On a sprue picker, a drag chain stands in an upright sheet channel beside the moving carriage. One bracket carries the channel and the chain's fixed end.

- Datum: two M5 threads in the carriage's flat, upright side, level with each other and 23 mm apart.
- The channel's back wall has its inner face 91.5 mm out from the carriage. Two M4 studs point inward from it, 20 mm apart, 95 mm above the threads and on the same centre line.
- The channel is 46 mm wide inside, open toward the carriage, and starts 68 mm above the threads.
- Load: 1 kg, 72 mm out from the carriage, with jolts of 5 g each time the arm stops.
- The channel's foot should move by less than 1 mm at each jolt.
- 300 a year, in a moulding shop.

Stiffness decides the thickness. A jolt is 1 × 5 × 9.81 = 49 N, or 3.5 N m at the carriage. In 4 mm steel, 41 mm wide, the bracket lets the channel's foot drop by about 0.5 mm. In 2 mm sheet it would be eight times as much, 4 mm. Stress is low, about 44 MPa across the M5 holes.

One strip with two bends does the job, so it is laser cut from S355 and bent, with no welding. From the M5 screws it rises along the carriage, steps out 4 mm below the channel's lower edge, and turns up inside the channel to the studs. At 41 mm wide it leaves 2.5 mm to each side of the channel.

The inside bend radius is 6 mm, one and a half times the thickness. Each pair of holes lies in one flat, so the bends don't shift it against its threads or studs, and holes of 5.5 and 4.5 mm give play enough. They don't take up an error of the bends: one degree at the first bend moves the channel's foot by 1.5 mm. Only this bracket holds the channel, so it still goes together. It is painted white.

CAD program (CadQuery, mm):

```python
"""Chain strut. Steps out from the carriage, and carries the chain's channel.

The origin is 50 mm below the middle of the two M5 threads and 72 mm inside the carriage's side; z is up, and -y points out to the channel.
"""

import cadquery as cq

BOTH = (-1, 1)
CARRIAGE_HALF = 72
CHAIN_X = -8
BRACKET_SCREW_Z = 50
CHAIN_SCREWS = [CHAIN_X + s * 11.5 for s in BOTH]
BRACKET_SHEET = 2
CHAIN_Y = -144
LOWER_PAD = 19.5
CHAIN_SHELF_Z = 110
CHAIN_STRIP = 20.5
STRUT_T, STRUT_BEND, STRUT_TOP, CHANNEL_STUDS = 4, 6, 160, [(s * 10, 145) for s in BOTH]  # the strut's end and its studs lie inside the channel


def edge_at(y, z):
    """Selects the bend edge along x through (y, z)."""
    return cq.selectors.NearestToPointSelector((0, y, z))


def pierce(y, depth, d, places):
    """A pattern of equal holes, running from y towards -y."""
    return cq.Workplane("XZ", origin=(0, y, 0)).pushPoints(places).circle(d / 2).extrude(depth)


CHANNEL_Y = CHAIN_Y - LOWER_PAD - BRACKET_SHEET

t, face, shelf = STRUT_T, CHANNEL_Y + BRACKET_SHEET + STRUT_T, CHAIN_SHELF_Z + STRUT_T
foot = BRACKET_SCREW_Z - 12

strut = (
    cq.Workplane("YZ")
    .polyline([
        (-CARRIAGE_HALF, foot),
        (-CARRIAGE_HALF, shelf),
        (face, shelf),
        (face, STRUT_TOP),
        (face - t, STRUT_TOP),
        (face - t, shelf - t),
        (-CARRIAGE_HALF - t, shelf - t),
        (-CARRIAGE_HALF - t, foot),
    ])
    .close()
    .extrude(CHAIN_STRIP, both=True)
    .edges(edge_at(-CARRIAGE_HALF - t, shelf - t) + edge_at(face, shelf))
    .fillet(STRUT_BEND)
    .edges(edge_at(-CARRIAGE_HALF, shelf) + edge_at(face - t, shelf - t))
    .fillet(STRUT_BEND + t)
)

result = (
    strut
    .cut(pierce(-CARRIAGE_HALF, t, 5.5, [(x - CHAIN_X, BRACKET_SCREW_Z) for x in CHAIN_SCREWS]))
    .cut(pierce(face, t, 4.5, CHANNEL_STUDS))
)
```
